An orange light ring closes the end of a robot's forearm. Its middle is an open window through which the electronics would show. We need a lid for that window.

- The window is 60 mm across, in a wall 2.5 mm thick.
- The ring's face is flat out to 72 mm across and rounded beyond. As much of it as possible must stay visible.
- A cable bend lies 0.4 mm behind the wall's inner face, so nothing may stand out there.
- The lid stays on for good; for service, ring and lid come off together.
- No load beyond a touch of the hand. Indoors.
- Quantity: 20 a year.

A thin round lid with no load, 20 a year: I print it in white PA12 powder and glue it in.

The rim is 62 mm across, so it laps the 60 mm window by only 1 mm all round and leaves the orange face free. Under it a ring-shaped spigot, 59.6 mm across outside and 55 mm inside, enters the window with 0.4 mm of play for glue. It is 2.5 mm deep, exactly the wall's thickness, and so ends flush above the cable.

Just inside the spigot the lid is 1.9 mm thick, and in the middle 3 mm. The rim is 1 mm thick at its edge and rises 2 mm towards the middle in a soft curve, so the only step that a sleeve can meet is that 1 mm edge. There are no screws or clips, as clips would have to reach behind the wall, where the cable is.

The model, in build123d:

```python
"""Ring cover. The light ring's outer face is at z = 6, and its wall's inner face at z = 3.5."""

import functools
from collections import defaultdict
from build123d import *

STATUS_RING_BORE = 60
DRILL_POINT = 0.3
CUT = Mode.SUBTRACT


def outline(points, plane=Plane.XY):
    """A closed sketch through corners (u, v), or (u, v, radius) where the corner is rounded."""
    face = Face(Wire.make_polygon([p[:2] for p in points]))
    for u, v, radius in (p for p in points if len(p) == 3):
        face = face.fillet_2d(radius, [face.vertices().sort_by_distance((u, v, 0))[0]])
    return plane * face


def lathe(points, mode=Mode.ADD, at=Plane.XY):
    """Revolves a half section of (diameter, z) corners about the plane's normal."""
    half = outline([(p[0] / 2, *p[1:]) for p in points], Plane(at.origin, at.x_dir, -at.y_dir))
    revolve(half, Axis(at.origin, at.z_dir), mode=mode)


def facing(at, z_dir, x_dir=None):
    return Plane(origin=at, x_dir=x_dir, z_dir=z_dir).location


PIECES, BORES = {}, defaultdict(list)


def bore_solid(hole):
    r, top = hole.d / 2, (hole.tap or hole.d) / 2
    points = [(0, -1.2), (hole.sink / 2 + 1.2, -1.2), (top, hole.sink / 2 - top)] if hole.sink else [(0, 0), (top, 0)]
    points += [(top, hole.thread), (r, hole.thread)] if hole.tap else []
    points += [(r, hole.depth), (0, hole.depth + DRILL_POINT * hole.d)]
    return Solid.revolve(outline(points, Plane.XZ), 360, Axis.Z).moved(facing(hole.at, hole.along))


def piece(**facts):
    """Lists a piece under its function's name. Its last feature is the set of holes that its fasteners ask for."""
    def listed(blank):
        name = blank.__name__.removeprefix("make_").replace("_", " ").capitalize()
        PIECES[name] = facts if "bought" in facts else {"folder": blank.__name__.removeprefix("make_"), **facts}

        @functools.cache
        @functools.wraps(blank)
        def drilled():
            with BuildPart() as part:
                add(blank())
                if BORES[name]:
                    add([bore_solid(hole) for hole in BORES[name]], mode=CUT)
            return part.part
        drilled.blank, drilled.name = functools.cache(blank), name
        return drilled
    return listed


PRINTED = dict(material="PA12", finish="#f1f1ec plastic")


@piece(**PRINTED)
def make_ring_cover():
    with BuildPart() as part:
        lathe([(0, 6), (STATUS_RING_BORE - 5, 6), (STATUS_RING_BORE - 5, 3.5), (STATUS_RING_BORE - 0.4, 3.5), (STATUS_RING_BORE - 0.4, 6), (STATUS_RING_BORE + 2, 6),
               (STATUS_RING_BORE + 2, 7), (STATUS_RING_BORE - 14, 9, 30), (0, 9)])
    return part.part


result = make_ring_cover()
```
